This is the top plate of a small underwater vehicle's frame, 50 a year, for sea water, sun and -5 to 45 °C. From its centre (mm, bow at -x) it meets: an aluminium hull below, M5 at (±183, ±53); four posts, 84 wide and 5 thick, bent to radius 104 about (±138, ±71), 49° off x, each with two 3.5 mm tapping screws into the plate's edge, 16.5° either side of its middle; 3 mm side walls rising at 28° from (±172, ±67) to a rounded apex at x = 0; 20 × 5 struts, 30° off x, M3 at (±172, ±114), centred 3 nearer midships; 76 mm ducts at (0, ±104), screws ±44 and ±14 from centre; M5 standoffs at (±92, 0) and (±150, 0); 5 mm guard rods at (-235, ±59), 45° off x, by which the vehicle is also lifted, each held by an M2.5 set screw across it, 11 in from the edge.

On top stand an M8 lifting post at (44, 0), pinned at (53, 0), which pulls up with 350 N, and a thruster mount screwed at (±30.5, 43) and (±22, -33), whose propeller dips in at (0, 20) and whose 16 mm lead plug passes at (0, -39).

Everything meets this plate from above, below or its edge, so I rout it from 12 mm polypropylene of a grade stabilised against sunlight, which floats and does not corrode. That thickness takes 16 mm deep screw holes and the 5.2 mm guard bores in its edge.

The lift bends it between the hull screws, 366 mm apart. At x = 0 the moment is 24 N m and the openings leave 139 mm of width: 24,300/(139 × 12²/6) ≈ 7 MPa, well below yield.

Over 25 K the plastic grows about 1.2 mm more than the hull between its screws. The bow holes are round and the stern ones are slots, with 1.25 mm of room each way.

The posts lie in 5 mm rebates, flush with the edge, and 3.3 mm grooves hold the walls. The struts pass right through, so a thruster can come out with the deck in place. Four large windows save weight.

CAD program (CadQuery, mm):

```python
"""Upper deck."""

import math
import cadquery as cq

DECK_T = 12
DECK_X, DECK_Y, CORNER_R, DECK_EDGE_R = 242, 175, 104, 3  # half length, half beam, corner, edge
NOTCH_X, NOTCH_Y, HORN_R = 220, 44, 8  # a notch at each end, with flanks at 45 degrees
WAIST_X, WAIST_RUN, WAIST_Y, WAIST_R = 35, 42, 167, 80
CORNER_X, CORNER_Y = DECK_X - CORNER_R, DECK_Y - CORNER_R
DECK_WINDOW = [(62, 14, 8), (154, 14, 8), (154, 64, 8), (62, 113, 8)]  # saves weight; in the lower deck it also passes the leads
HULL_SCREW_X, HULL_SCREW_Y, HULL_SLOT = 183, 53, 2  # slots at the stern let the decks grow with heat
SINK = {3: (10, 4.4), 5: (10.5, 4), 8: (25, 4)}  # counterbores in the decks, by thread: diameter, depth
PLUG_WAY_W, PLUG_WAY_L, PLUG_WAY_R = 18, 26, 4  # a hole that passes a lead with its moulded elbow plug
RELIEF_D = 4  # in the corners of the posts' rebates
POST_T, POST_W, POST_ANGLE, POST_PLAY = 5, 84, 49, 0.3
POST_MID_R = CORNER_R - POST_T / 2
POST_SCREW_ANGLE = 16.5
PILOT_D = 2.6
PILOT_DEPTH = 16
WALL_T, WALL_END, WALL_ANGLE, WALL_R, WALL_GROOVE, WALL_PLAY = 3, (172, 67), 28, 45, 3.3, 0.3
WALL_APEX = WALL_END[1] + WALL_END[0] * math.tan(math.radians(WALL_ANGLE))
GUARD_Y = 59
GUARD_ANGLE = 45
GUARD_IN = 18
GUARD_HOLE = 5.2
GUARD_PIN_AT = 11
GUARD_PIN_HOLE = 2.6
GUARD_X = NOTCH_X + GUARD_Y - NOTCH_Y
PILLAR_X = (92, 150)
EYE_X = 44
EYE_PIN = (4, 12)
EYE_PIN_AT = 9
POD_X, POD_Y, POD_ANGLE = 189, 104, 30
NIPPLE_Z = 52
STRUT_Z = 20
STRUT_T = 5
STRUT_R = 2
STRUT_PLAY = 0.25
STRUT_W, STRUT_SHIFT = 20, 3  # wide enough to bear a hand on the pod's nose, and set off from the propeller
VERTICAL_Y = 104
DUCT_D = 76
DUCT_SCREW_AT = (44, 14)
PROP_SLOT = (44, 16, 4)
LATERAL_HOLE = (PLUG_WAY_W, PLUG_WAY_L, PLUG_WAY_R)
LATERAL_HOLE_Z = NIPPLE_Z + 7
MOUNT_HOLES = [(s * x, z) for x, z in ((30.5, -23), (22, 53)) for s in (-1, 1)]
CLEAR = {2: 2.4, 3: 3.4, 4: 4.5, 5: 5.5, 8: 9}
SIDES = (-1, 1)
QUARTERS = [(sx, sy) for sx in SIDES for sy in SIDES]


def polar(r, degrees):
    return r * math.cos(math.radians(degrees)), r * math.sin(math.radians(degrees))


def four(x, y):
    return [(sx * x, sy * y) for sx, sy in QUARTERS]


def outline(corners):
    """A sketch through corners (x, y, radius)."""
    points = [(x, y) for x, y, _ in corners]
    sketch = cq.Sketch().polygon(points + points[:1])
    for x, y, r in corners:
        sketch = sketch.vertices(cq.selectors.NearestToPointSelector((x, y, 0))).fillet(r).reset()
    return sketch


def both_sides(half):
    """Corners on +y, followed by their mirror images."""
    return half + [(x, -y, r) for x, y, r in half[::-1] if y]


def turned(tool, degrees):
    return tool.rotate((0, 0, 0), (0, 0, 1), degrees)


def in_quarters(tool):
    """A tool in the +x +y quarter, repeated in the others."""
    return tool.mirror("YZ", union=True).mirror("XZ", union=True)


def pad(length, width, r):
    return cq.Workplane("XY").rect(length, width).extrude(DECK_T).edges("|Z").fillet(r)


STRUT_FOOT = (POD_X - polar(STRUT_Z, POD_ANGLE)[0], POD_Y + polar(STRUT_Z, POD_ANGLE)[1])
PILLARS = [(s * x, 0) for s in SIDES for x in PILLAR_X]
DUCT_SCREWS = [(x, s * VERTICAL_Y + y) for s in SIDES for x, y in four(*DUCT_SCREW_AT)]
MOUNT_SCREWS = [(x, STRUT_Z - z) for x, z in MOUNT_HOLES]


def deck_plan():
    end = [
        (NOTCH_X, NOTCH_Y, HORN_R),
        (DECK_X, NOTCH_Y + DECK_X - NOTCH_X, HORN_R),
        (DECK_X, DECK_Y, CORNER_R),
        (WAIST_X + WAIST_RUN, DECK_Y, WAIST_R),
        (WAIST_X, WAIST_Y, WAIST_R),
    ]
    return outline(both_sides(end + [(-x, y, r) for x, y, r in end[::-1]]))


REBATE_ANGLE = math.degrees((POST_W / 2 + POST_PLAY) / POST_MID_R)


def post_seats():
    """A rebate for each post, with its corner reliefs and screw pilots."""
    seat = (
        cq.Workplane("XY")
        .polyline([(0, 0), polar(2 * CORNER_R, -REBATE_ANGLE), polar(2 * CORNER_R, REBATE_ANGLE)])
        .close()
        .extrude(DECK_T)
        .cut(cq.Workplane("XY").circle(CORNER_R - POST_T).extrude(DECK_T))
    )
    reliefs = (
        cq.Workplane("XY")
        .pushPoints([polar(CORNER_R - POST_T, s * REBATE_ANGLE) for s in SIDES])
        .circle(RELIEF_D / 2)
        .extrude(DECK_T)
    )
    pilot = (
        cq.Workplane("YZ", origin=(CORNER_R - POST_T - PILOT_DEPTH, 0, DECK_T / 2))
        .circle(PILOT_D / 2)
        .extrude(PILOT_DEPTH + POST_T)
    )
    seat = seat.union(reliefs)
    for s in SIDES:
        seat = seat.union(turned(pilot, s * POST_SCREW_ANGLE))
    return in_quarters(turned(seat, POST_ANGLE).translate((CORNER_X, CORNER_Y, 0)))


def wall_plan(width, longer):
    """The groove of the starboard wall from above."""
    (x, y), (c, s) = WALL_END, polar(1, WALL_ANGLE)
    x, y, tip = x + longer * c, y - longer * s, 1.6

    def side(k):
        return [
            (x + k * width / 2 * s, y + k * width / 2 * c, tip),
            (0, WALL_APEX + k * width / 2 / c, WALL_R + k * width / 2),
            (-x - k * width / 2 * s, y + k * width / 2 * c, tip),
        ]

    return outline(side(1) + side(-1)[::-1])


def wall_grooves():
    groove = cq.Workplane("XY").placeSketch(wall_plan(WALL_T + 2 * WALL_PLAY, 2)).extrude(WALL_GROOVE)
    return groove.mirror("XZ", union=True)


def deck_windows():
    return in_quarters(cq.Workplane("XY").placeSketch(outline(DECK_WINDOW)).extrude(DECK_T))


def strut_slots():
    slot = pad(STRUT_W + 2 * STRUT_PLAY, STRUT_T + 2 * STRUT_PLAY, STRUT_R + STRUT_PLAY)
    slot = turned(slot.translate((STRUT_SHIFT, 0, 0)), 180 - POD_ANGLE)
    return in_quarters(slot.translate((*STRUT_FOOT, 0)))


def guard_seats():
    """A bore for each end of the stern guard, with a hole for its pin."""
    seat = cq.Workplane("YZ").circle(GUARD_HOLE / 2).extrude(GUARD_IN)
    pin = cq.Workplane("XY", origin=(GUARD_PIN_AT, 0, -DECK_T / 2)).circle(GUARD_PIN_HOLE / 2).extrude(DECK_T)
    seat = turned(seat.union(pin), GUARD_ANGLE).translate((-GUARD_X, GUARD_Y, DECK_T / 2))
    return seat.mirror("XZ", union=True)


BOW_HOLES = [(-HULL_SCREW_X, s * HULL_SCREW_Y) for s in SIDES]
HULL_SLOTS = [(HULL_SCREW_X, s * HULL_SCREW_Y) for s in SIDES]
DUCT_PILOT = 10

TOP = cq.Workplane("XY", origin=(0, 0, DECK_T))
BOTTOM = cq.Workplane(cq.Plane(origin=(0, 0, 0), xDir=(1, 0, 0), normal=(0, 0, -1)))

plate = (
    cq.Workplane("XY")
    .placeSketch(deck_plan())
    .extrude(DECK_T)
    .faces("|Z")
    .edges()
    .fillet(DECK_EDGE_R)
    .cut(post_seats())
    .cut(deck_windows())
    .cut(wall_grooves())
    .cut(strut_slots())
    .cut(guard_seats())
    .cut(pad(*PROP_SLOT).translate((0, STRUT_Z, 0)))
    .cut(pad(*LATERAL_HOLE).translate((0, STRUT_Z - LATERAL_HOLE_Z, 0)))
)

# from the outer face
plate = (
    plate.copyWorkplane(TOP)
    .pushPoints(four(*STRUT_FOOT))
    .cboreHole(CLEAR[3], *SINK[3])
    .pushPoints(BOW_HOLES)
    .cboreHole(CLEAR[5], *SINK[5])
    .pushPoints(HULL_SLOTS)
    .slot2D(CLEAR[5] + HULL_SLOT, CLEAR[5])
    .cutBlind(-DECK_T)
    .pushPoints(HULL_SLOTS)
    .slot2D(SINK[5][0] + HULL_SLOT, SINK[5][0])
    .cutBlind(-SINK[5][1])
    .pushPoints([(0, s * VERTICAL_Y) for s in SIDES])
    .circle((DUCT_D + 0.6) / 2)
    .cutBlind(-DECK_T)
    .pushPoints([(EYE_X + EYE_PIN_AT, 0)])
    .hole(EYE_PIN[0])
    .pushPoints(MOUNT_SCREWS)
    .hole(PILOT_D, DUCT_PILOT)
)

# from the face toward the hull
plate = (
    plate.copyWorkplane(BOTTOM)
    .pushPoints(PILLARS)
    .cboreHole(CLEAR[5], *SINK[5])
    .pushPoints([(EYE_X, 0)])
    .cboreHole(CLEAR[8], *SINK[8])
    .pushPoints(DUCT_SCREWS)
    .hole(PILOT_D, DUCT_PILOT)
)

result = plate
```
